While the adhesive cures, something has to space two rows of magnets on a servo motor's rotor and stop them endwise. It then stays in the motor. Depths run rearward from the rear face of a rib on the core.
- Core: 100 mm across; the rib is 101.2 across and 1 wide. The part slides on from the rear and stops on the rib.
- Magnets: eight a row, 45° apart, 35 wide with parallel sides, 40 long. The front row ends at -1 and the rear row begins at +1.
- The rear row is turned 7.5° anticlockwise from the front row, seen from the rear.
- Glass tape wound over each row passes no closer than 53.1 from the axis.
- Electrically insulating and flame-retardant, for about 120 °C and 2500 rpm.
- 4,000 a year.

One moulding can fix all sixteen positions, including the twist between rows, so no jig has to set the 7.5°. Glass-filled PBT keeps its shape at 120 °C and comes in a V0 grade.

A 2 mm ring fills the space between rows and stops the magnets' ends. Its bore is stepped. The front 1 mm clears the rib at 101.3, and the rest, at 100.1, runs on the core and stops against the rib.

Eight fingers on each side reach 12 mm between the magnets, enough to space them; adhesive holds the rest of their length. The gaps for the magnets are 35.1 wide.

The outside is 104.8, which leaves 0.7 mm under the tape, so the tape bears on the magnets alone. Fingers taper by 1°, and the mould parts at the step in the ring, so it opens with a straight pull.

The model, in CadQuery:

```python
"""Magnet comb. z = 0 is the ring's front face. The front fingers pass over the core's rib, and the ring stops on it."""

import math
import cadquery as cq

DRAFT = 1
SHEET_T = 0.5
SHEETS = 160
STACK_L = SHEETS * SHEET_T
TEETH = 12
CORE_D = 100
CORE_OVER = 1
CORE_L = STACK_L + 2 * CORE_OVER
POLES = 8
MAGNET_W = 35
MAGNET_T = 4.8
MAGNET_L = 40
SKEW = 360 / math.lcm(TEETH, POLES) / 2
COMB_D, COMB_T, COMB_PLAY, FINGER_L = 104.8, CORE_L - 2 * MAGNET_L, 0.1, 12  # the comb between the rows spaces and stops the magnets
CORE_RIB_D, CORE_RIB_W = 101.2, 1  # the comb's stop

front_r, rear_r = (CORE_RIB_D + COMB_PLAY) / 2, (CORE_D + COMB_PLAY) / 2
comb = (
    cq.Workplane("XZ")
    .polyline([(front_r, 0), (COMB_D / 2, 0), (COMB_D / 2, COMB_T), (rear_r, COMB_T), (rear_r, CORE_RIB_W), (front_r, CORE_RIB_W)])
    .close()
    .revolve(360, (0, 0, 0), (0, 1, 0))
)
for z, inner_r, side in ((0, front_r, -1), (COMB_T, rear_r, 1)):
    profile = (
        cq.Sketch()
        .circle(COMB_D / 2)
        .circle(inner_r, mode="s")
        .parray(CORE_D / 2, side * SKEW / 2, 360, POLES)
        .rect(4 * MAGNET_T, MAGNET_W + COMB_PLAY, mode="s")
        .reset()
    )
    fingers = cq.Workplane("XY", origin=(0, 0, z)).placeSketch(profile).extrude(side * FINGER_L, taper=DRAFT)
    comb = comb.union(fingers)

result = comb
```
